The drone stands on two ground runners, one on each side. This brief covers the runner itself. Positions count from its middle.

- Two leg fittings, 36 mm long, slide over it and sit at ±67 mm. Each has a 20.2 mm bore and an M3 cross bolt, 20 degrees off level.
- Rubber end caps push on. They have a 19.2 mm bore, 55 mm deep, and add 5 mm to each end.
- Ground length with the caps: at least 450 mm, so that the loaded aircraft does not tip on a slope.
- A tilted landing can put the whole weight, 350 N, on one end of one runner.
- Wet grass, grit and salt.
- 2,000 a year, as cheap as possible.

A straight runner with two bolted fittings needs nothing more than sawn tube. The fittings' bores ask for 20 mm outside, and the rubber caps then stretch by 0.8 mm and hold by their grip.

The tube is 490 mm long, or 500 mm over the caps. The worst load is 350 N near one end, about 155 mm from the nearer fitting: 54 N m. With a 1.5 mm wall the section has 375 mm3, so the stress is 145 MPa, well under the yield of 6061-T6.

The two 3.2 mm cross holes lie 20 degrees off level, where this bending stresses the tube to only a third of its peak. They are also inside the fittings. Anodising guards the tube against salt and grit.

The part in FreeCAD (millimetres):

```python
"""Skid, along y from its middle. It is drawn with its cross holes on x; on the aircraft they lie 20 degrees off level."""

import FreeCAD as App
import Part
from FreeCAD import Vector

SNUG_M3 = 3.2
LEG_D = 20
LEG_Y = 67
SKID_WALL = 1.5
SKID_L = 490


def ring(outer_d, inner_d, low, high):
    """A tube along y."""
    start = Vector(0, low, 0)
    along = Vector(0, 1, 0)
    outer = Part.makeCylinder(outer_d / 2, high - low, start, along)
    inner = Part.makeCylinder(inner_d / 2, high - low, start, along)
    return outer.cut(inner)


skid = ring(LEG_D, LEG_D - 2 * SKID_WALL, -SKID_L / 2, SKID_L / 2)
for y in (LEG_Y, -LEG_Y):
    hole = Part.makeCylinder(SNUG_M3 / 2, LEG_D + 2, Vector(-(LEG_D + 2) / 2, y, 0), Vector(1, 0, 0))
    skid = skid.cut(hole)

result = skid
Part.show(result)
```
